This plate closes the rear end of a desktop engraver's bed and carries a motor. Positions are from the middle of the width and the underside, seen from inside; "inner plane" is where rails and guide rods end.

- Two rails, 20 wide and 40 high, stand at ±98 with M5 threads at heights 10 and 30.
- A table 160 wide and 20 thick has its top at 86. It reaches 2 mm past the inner plane, with M5 threads at ±30 and ±70, height 76. It must lie level with the rods.
- Two 10 mm guide rods at ±55, height 28, end in M5 studs 16 long, whose first 6 mm is a plain 5 mm neck. Each brings up to 30 N.
- A NEMA 17 motor sits outside at 0, height 28; its 19 mm coupler must pass through.
- A cable clip needs an M4 screw at −52, height 58.
- A moving gantry may hit the inner face with 150 N.
- Nothing may rise above 86.
- 400 a year, for dusty rooms.

The table has to be level with the rods, so one set-up should cut everything that places them. I route the plate from 8 mm phenolic sheet, which needs no finish and no tooling at 400 a year.

A rebate 2 mm deep takes the table's end. Its ledge at height 66 carries the table, so the 5.5 mm screw holes needn't locate anything. The rebate is 160.6 mm wide and runs out at the top edge, which lies at 85, under the table's face.

The rod holes are reamed to 5.03 mm for the studs' plain necks. A stud of 16 mm leaves 8 mm outside the plate for washer and nut.

The motor's pilot sits in a 22.2 mm bore, chamfered on both sides, which also lets the coupler through. Four 3.4 mm holes on a 31 mm square take the motor's screws, and the clip's hole is tapped M4. The outline has a notch above each rail, with 3.5 mm inside corners for the router's cutter.

CAD program (build123d, mm):

```python
"""Rear plate."""

from functools import cache
from build123d import *

CLEAR = {3: 3.4, 4: 4.5, 5: 5.5}
LEAD_IN = 0.5
INSIDE_R = 3.5  # inside corners of routed plates
GRID = 20
BED_HALF = 108
END_T = 8
END_H = 85
END_EAR_Y, END_EAR_Z = 106, 67
END_NOTCH_Y, END_NOTCH_Z = 99, 43
RAIL_Y = BED_HALF - GRID / 2
RAIL_SCREW_Z = (10, 30)
TABLE_Z = 86
TABLE_Y = 2 * GRID
REBATE, REBATE_PLAY, REBATE_R = 2, 0.3, 1.7  # in each end plate; its ledge sets both halves of the table level with the Y rods
TABLE_SCREW_Y = (-70, -30, 30, 70)
Y_AXIS_Z = 28
Y_ROD_Y = 55
ROD_PILOT = 5.03  # reamed; the stud's plain neck locates the rod in it
MOTOR_HOLES = 31
PILOT_BORE = 22.2
REAR_CLIP = (52, 58)
LOW = (Align.CENTER, Align.CENTER, Align.MIN)
HIGH = (Align.CENTER, Align.CENTER, Align.MAX)
SIDES = (-1, 1)


def square(pitch, x=0, y=0):
    return [(x + i * pitch / 2, y + j * pitch / 2) for i in SIDES for j in SIDES]


def corners(sketch, *points):
    return [sketch.vertices().sort_by_distance(point)[0] for point in points]


@cache
def seat(d, depth, edge=LEAD_IN, both_ends=False):
    """The room of a bore with a lead-in whose mouth is at the origin; it runs to -z."""
    with BuildPart() as bore:
        Cylinder(d / 2, depth, align=HIGH)
        Cone(d / 2, d / 2 + edge, edge, align=HIGH)
        if both_ends:
            with Locations((0, 0, -depth)):
                Cone(d / 2 + edge, d / 2, edge, align=LOW)
    return bore.part


RAIL_HOLES = [(s * RAIL_Y, z) for s in SIDES for z in RAIL_SCREW_Z]
TABLE_HOLES = [(y, TABLE_Z - GRID / 2) for y in TABLE_SCREW_Y]
Y_ROD_HOLES = [(s * Y_ROD_Y, Y_AXIS_Z) for s in SIDES]
Y_MOTOR_HOLES = square(MOTOR_HOLES, 0, Y_AXIS_Z)
REAR_CLIP_HOLE = (-REAR_CLIP[0], REAR_CLIP[1])


def table_rebate():
    """Its ledge carries the table; it runs out at the plate's top."""
    with BuildSketch() as outline:
        with Locations((0, TABLE_Z - GRID)):
            RectangleRounded(4 * TABLE_Y + 2 * REBATE_PLAY, GRID + 2 * INSIDE_R, REBATE_R, align=(Align.CENTER, Align.MIN))
    return outline.sketch


def end_plate():
    """Its inner face is the upper one."""
    ear, rebate = END_H - END_EAR_Z, table_rebate()
    with BuildPart() as plate:
        with BuildSketch() as outline:
            with BuildLine():
                Polyline((0, 0), (BED_HALF, 0), (BED_HALF, END_NOTCH_Z), (END_NOTCH_Y, END_NOTCH_Z), (END_NOTCH_Y, END_EAR_Z), (END_EAR_Y, END_EAR_Z))
                RadiusArc((END_EAR_Y, END_EAR_Z), (END_EAR_Y - ear, END_H), -ear)
                Line((END_EAR_Y - ear, END_H), (0, END_H))
                mirror(about=Plane.YZ)
            make_face()
            fillet(corners(outline, *[(s * END_NOTCH_Y, z) for s in SIDES for z in (END_NOTCH_Z, END_EAR_Z)]), INSIDE_R)
            with Locations(*RAIL_HOLES, *TABLE_HOLES):
                Circle(CLEAR[5] / 2, mode=Mode.SUBTRACT)
            with Locations(*Y_ROD_HOLES):
                Circle(ROD_PILOT / 2, mode=Mode.SUBTRACT)
        extrude(amount=END_T)
        with BuildSketch(Plane.XY.offset(END_T)):
            add(rebate)
        extrude(amount=-REBATE, mode=Mode.SUBTRACT)
    return plate.part


blank, pilot = end_plate(), seat(PILOT_BORE, END_T, both_ends=True)
with BuildPart() as plate:
    add(blank)
    with Locations((0, Y_AXIS_Z, END_T)):
        add(pilot, mode=Mode.SUBTRACT)  # NEMA 17 face
    with Locations(*Y_MOTOR_HOLES):
        Hole(CLEAR[3] / 2)
    with Locations(REAR_CLIP_HOLE):
        Hole(4 / 2)

result = plate.part
```
